The wrist has two mitre gears at right angles, each on a 15 mm shaft at up to 5,000 rpm. Design the sleeve that holds one shaft's bearings; the same sleeve must serve both places.

Zero is the point where the shafts' axes cross. Two 15 × 28 × 7 mm bearings lie at 35 to 42 and 55 to 62 mm, and a 15 × 28 × 5 mm lip seal at 64.5 to 69.5 mm. The wrist body offers a 50 mm H7 bore up to a face at 41 mm, four M4 threads there on a 60 mm circle, and a 70 mm recess out to 47 mm. A shim of 0.3 to 0.7 mm goes on that face to set the gears' mesh.

In one place the sleeve also carries the wrist: a 40 × 52 × 7 mm bearing sits round it from 54 to 61 mm, loaded with up to 2.2 kN. In the other place the recess runs on to 71 mm, and a reducer with a 60 mm bore reaches into it as far as 68 mm. The gears run in semi-fluid grease, which must not get out.

Everything turns on one axis, so bearing seats, pilot and outer journal are turned from one C45 bar and ground true to each other.

The pilot, 49.99 mm, fits the wrist's bore. A groove in it takes a 1.5 mm O-ring, so grease can't pass round the outside. The 69 mm flange is 5.5 mm thick; with a 0.5 mm shim it ends at 47 mm, level with the shorter recess.

Inside, both bearing seats are 28 mm, with a 24 mm land between them whose shoulders stand 13 mm apart. The outer seat runs on to the end, so the seal goes into the same bore.

Outside, a 43.5 mm shoulder at 54 mm locates the large bearing on its 40 mm journal. With 2.2 kN acting 10.5 mm from the flange, the 43.5/24 mm section there sees 23,100 / 7,330 = 3.2 MPa. In the other place that journal simply stays empty, which is simpler than two kinds of sleeve.

The part in CadQuery (millimetres):

```python
"""Cartridge."""

import cadquery as cq

WRIST_HALF = 47
WRIST_CAVITY_D = 50
MITRE_BACK = 35
PULLEY_Y = 70
CARTRIDGE_SEAT, CARTRIDGE_FLANGE_D, CARTRIDGE_PCD = 41, 70, 60
SHIM = 0.5  # under each cartridge; it is picked from 0.3 to 0.7 in steps of 0.05 to bring its gear to the cone distance marked on it
SPACER_LENGTH = 13
CLEARANCE = {3: 3.4, 4: 4.5, 5: 5.5, 6: 6.6, 8: 9, 10: 11, 12: 13.5}
BEARINGS = {"6800": (10, 19, 5), "6802": (15, 24, 5), "6902": (15, 28, 7), "6808": (40, 52, 7), "6813": (65, 85, 10)}
PILOT = 0.01
JOURNAL = 0.005
EDGE = 0.5

TINE_BEARING_Y = 54
SPACER_Z = MITRE_BACK + BEARINGS["6902"][2]
OUTER_BEARING_Z = SPACER_Z + SPACER_LENGTH
PILOT_GROOVE = (MITRE_BACK + 2, 2, WRIST_CAVITY_D - 2.4)

flange_z = CARTRIDGE_SEAT + SHIM
pilot_r = (WRIST_CAVITY_D - PILOT) / 2
flange_r = (CARTRIDGE_FLANGE_D - 1) / 2
shoulder_r = 43.5 / 2
journal_r = (40 + JOURNAL) / 2
bearing_r = BEARINGS["6902"][1] / 2
bore_r = 24 / 2

outside = [
    (pilot_r - EDGE, MITRE_BACK),
    (pilot_r, MITRE_BACK + EDGE),
    (pilot_r, flange_z),
    (flange_r - EDGE, flange_z),
    (flange_r, flange_z + EDGE),
    (flange_r, WRIST_HALF - EDGE),
    (flange_r - EDGE, WRIST_HALF),
    (shoulder_r, WRIST_HALF),
    (shoulder_r, TINE_BEARING_Y - EDGE),
    (shoulder_r - EDGE, TINE_BEARING_Y),
    (journal_r, TINE_BEARING_Y),
    (journal_r, PULLEY_Y - EDGE),
    (journal_r - EDGE, PULLEY_Y),
]
inside = [
    (bearing_r + EDGE, MITRE_BACK),
    (bearing_r, MITRE_BACK + EDGE),
    (bearing_r, SPACER_Z),
    (bore_r + EDGE, SPACER_Z),
    (bore_r, SPACER_Z + EDGE),
    (bore_r, OUTER_BEARING_Z - EDGE),
    (bore_r + EDGE, OUTER_BEARING_Z),
    (bearing_r, OUTER_BEARING_Z),
    (bearing_r, PULLEY_Y - EDGE),
    (bearing_r + EDGE, PULLEY_Y),
]
body = cq.Workplane("XZ").polyline(outside + inside[::-1]).close().revolve(360, (0, 0), (0, 1))

# groove: its start, width and diameter
z, width, d = PILOT_GROOVE
groove = cq.Workplane("XY", origin=(0, 0, z)).circle(d / 2 + 5).circle(d / 2).extrude(width)

# flange screws
screw_holes = (
    cq.Workplane("XY", origin=(0, 0, flange_z - 1))
    .polarArray(CARTRIDGE_PCD / 2, 45, 360, 4)
    .circle(CLEARANCE[4] / 2)
    .extrude(WRIST_HALF - flange_z + 2)
)

result = body.cut(groove).cut(screw_holes)
```
